- Job: the dark mesh and slats seen through the openings in the right half of a toy car's nose.
- Datum: x outward from the car's centre plane, z up from the ground, depth inward from the nose's outer face. That face sweeps back about 11 mm between the centre plane and x = 40.
- Nose openings: grille mouth, from the centre plane to x = 15–16, z 31–40; centre intake, to x = 20–21, z 16.6–23.3; side intake, x 27–37, z 16.8–23.4.
- Room in depth: the nose's skin ends at 1.8 mm, and a bulkhead starts at 3.25 mm.
- In the way: a nose boss, 4.8 mm across at this depth, at x = 9, z = 27.2; a nose web at x 16.4–18.5, from z = 24.8 up; and two nose ribs at x 11.2–14.2 and 15.7–18.7, from z = 41.2 up.
- Load: a child's fingertip. Used indoors.
- 100,000 a year. It should cost next to nothing to fit.

The piece has to look like open mesh, yet take a fingertip in 1.45 mm of depth. A free-standing mesh with such thin bars would be weak, so mesh and slats are relief on a closed plate 1.2 mm thick, which the bulkhead backs up.

The plate follows the nose's curve between 1.95 and 3.15 mm deep. That leaves 0.15 mm in front and 0.1 behind: nose and bulkhead trap it, with no screw or glue of its own. A 5 mm hole passes the nose's boss and also locates it. The plate is cut back to x = 16.1 beside the web, and its top edge, at z = 40.8–41.2, stays under the ribs.

The mesh stands 0.8 mm proud, with diamonds at 2.6 × 2.0 mm pitch. The slats stand 0.5 mm proud, mostly 0.6–0.7 mm wide at 1.3 mm pitch. Both keep 0.2–0.35 mm inside the edges of their openings, so they enter without rubbing.

Black ABS, injection moulded, gives the relief and the colour in one shot, with no paint. With straight walls the many small diamonds would grip the mould, so the walls of the relief, the hole and the plate's rim have 1° of draft. The relief narrows toward the front and the rim toward the back, so the mould parts at the plate's front edge. The draft starts from flat planes while the plate sweeps back, so the mesh's bars grow from 0.6 mm wide near the centre to 0.7 mm at the outer top corner. Over the slats' longer sweep it would take up to 0.4 mm off their width, so they are drawn wider toward the centre to make up for it. The hole keeps its 5 mm at the narrow end, which is at the back.

The part in CadQuery (millimetres):

```python
"""Right grille, drawn as the left one and mirrored at the end, so outward is -X. Y runs toward the car's rear from just ahead of the nose, and Z up from the ground."""

import math
import cadquery as cq

DRAFT = 1.0
SKIN = 1.8
INNER_EDGE = 0.2
PLAY = 0.15
BOSS = 4.6
FACE = [  # front face; z: (x, y) from the centre line round the corner
    (2, [(0, 0.9), (9, 0.9), (20, 2.8), (31, 7.4), (41, 12), (49, 18), (56, 29)]),
    (16, [(0, 1.4), (9, 1.4), (20, 3.3), (31, 7.9), (41, 12.5), (49, 18.5), (56, 29.5)]),
    (30, [(0, 2.1), (9, 2.1), (20, 4), (31, 9), (41, 13.8), (49, 19.6), (56, 30.5)]),
    (44, [(0, 3.8), (9, 3.8), (20, 5.9), (31, 11.4), (41, 16.4), (49, 22), (56, 32.5)]),
    (58, [(0, 6.8), (9, 6.8), (20, 9.2), (31, 15.2), (41, 20.4), (49, 26), (56, 36)]),
]
WEB_X = (16.6, 18.3)
WEB_FOOT = 24.8
GRILLE_MOUTH = [(-1, 31.1), (14.6, 31), (16.1, 39.7), (9, 40.2), (-1, 40.4)]
INTAKE = [(-1, 16.6), (21.1, 16.7), (19.6, 23.3), (-1, 23.3)]
SIDE_INTAKE = [(26.7, 16.8), (37.4, 16.8), (36.1, 23.4), (27.1, 23.2)]
MESH_PITCH, MESH_BAR, SLAT_PITCH = (2.6, 2.0), 0.5, 1.3
FOOT_SCREWS = [(9, 10.5, 27.2), (30, 16.5, 28.6), (22.3, 13.1, 33.6)]
LINING, LINING_THICK = SKIN + PLAY, 1.2  # depth of the plate's front under the nose's outer face, and the plate's thickness


def prism(outlines, start, end, inset=0.0):
    """Convex (x, z) outlines, moved in by inset and extruded along Y. They have their size at start and narrow toward end."""
    sketch = cq.Workplane("XZ", origin=(0, start, 0))
    for points in outlines:
        sketch = sketch.polyline(points).close()
    if inset:
        sketch = sketch.offset2D(-inset, "intersection")
    return sketch.extrude(start - end, taper=DRAFT)


def spline(poles):
    """The clamped uniform cubic B-spline of these poles, drawn through its knots."""
    spans = len(poles) - 3
    knots = [poles[0]]
    for t in range(1, spans):
        a, b, c = poles[t : t + 3]
        low, high = max(t - 2, 0), min(t + 2, spans)
        before = a + (b - a) * ((t - low) / (t + 1 - low))
        after = b + (c - b) * (1 / (high - t + 1))
        knots.append((before + after) * 0.5)
    knots.append(poles[-1])
    tangents = [(poles[1] - poles[0]) * 3, (poles[-1] - poles[-2]) * 3]
    return cq.Edge.makeSpline(
        knots, tangents=tangents, parameters=[float(t) for t in range(spans + 1)], scale=False
    )


def whole(half):
    return [(-u, v) for u, v in half[:0:-1]] + half


def face(inset):
    """A solid lofted along Z through spline sections, its skin moved in by inset. Straight lines shut each section at the back."""
    net = [[cq.Vector(x, y, z) for x, y in whole(poles)] for z, poles in FACE]
    wires, way = [], cq.Vector(0, 0, 1)
    for i, row in enumerate(net):
        middle, poles = sum(row, cq.Vector()) * (1 / len(row)), []
        for j, pole in enumerate(row):
            along = sum(
                ((row[k + 1] - row[k]).normalized() for k in (j - 1, j) if 0 <= k < len(row) - 1),
                cq.Vector(),
            )
            normal = along.cross(net[min(i + 1, len(net) - 1)][j] - net[max(i - 1, 0)][j]).normalized()
            flat = normal - way * normal.dot(way)
            poles.append(pole - flat * (inset / flat.dot(flat) * math.copysign(1, flat.dot(pole - middle))))
        z = FACE[i][0]
        corners = [poles[-1], cq.Vector(60, 90, z), cq.Vector(-60, 90, z), poles[0]]
        lines = [cq.Edge.makeLine(a, b) for a, b in zip(corners, corners[1:])]
        wires.append(cq.Wire.assembleEdges([spline(poles), *lines]))
    return cq.Workplane(obj=cq.Solid.makeLoft(wires))


def layer(solid, outer, inner):
    """The part of a solid that lies between two depths under the front face."""
    return solid.intersect(face(outer)).cut(face(inner))


def make_grille_left():
    """Mesh grille and intake slats of the left side, trapped between nose and bulkhead."""
    foot = [(INNER_EDGE, 15), (39, 15), (38, WEB_FOOT - 0.2), (INNER_EDGE, WEB_FOOT - 0.2)]
    upright = [(INNER_EDGE, 20), (WEB_X[0] - 0.4, 20), (WEB_X[0] - 0.4, 40.9), (INNER_EDGE, 41.2)]
    plate = prism([foot], 3, 17).union(prism([upright], 3, 17))

    wide, high = MESH_PITCH
    centre = [(INNER_EDGE + 0.1, 0), (45, 0), (45, 50), (INNER_EDGE + 0.1, 50)]
    half_wide, half_high = wide / 2 - MESH_BAR, high / 2 - MESH_BAR * 0.7
    places = [
        (1.9 + wide * (i + j % 2 / 2), 32.4 + high * j / 2)
        for j in range(8)
        for i in range(5 + (j % 2 == 0 and j > 3))
    ]
    diamonds = [
        [(x - half_wide, z), (x, z - half_high), (x + half_wide, z), (x, z + half_high)] for x, z in places
    ]
    # The relief narrows toward the front and the rim toward the back: the mould parts at the plate's front edge
    mesh = (
        prism([GRILLE_MOUTH], 7.5, 3, inset=0.35)
        .intersect(prism([centre], 7.5, 3))
        .cut(prism(diamonds, 2.9, 7.6))
    )

    # wider toward the centre, where the draft has farther to run
    bars = [
        [(INNER_EDGE - 0.1, z - 0.53), (40, z - 0.35), (40, z + 0.35), (INNER_EDGE - 0.1, z + 0.53)]
        for z in (17.3 + k * SLAT_PITCH for k in range(5))
    ]
    intakes = prism([INTAKE], 14, 2.5, inset=0.2).union(prism([SIDE_INTAKE], 14, 2.5, inset=0.35))
    slats = prism(bars, 14, 2.5).intersect(intakes)

    x, _, z = FOOT_SCREWS[0]
    radius = (BOSS + 0.4) / 2
    hole = cq.Solid.makeCone(  # narrowest just behind the plate
        radius,
        radius + 6.2 * math.tan(math.radians(DRAFT)),
        6.2,
        cq.Vector(x, 6.2, z),
        cq.Vector(0, -1, 0),
    )
    return (
        layer(plate, LINING, LINING + LINING_THICK)
        .union(layer(mesh, LINING - 0.8, LINING + 0.5))
        .union(layer(slats, LINING - 0.5, LINING + 0.5))
        .cut(cq.Workplane(obj=hole))
    )


part = make_grille_left()

result = part.mirror("YZ")
```
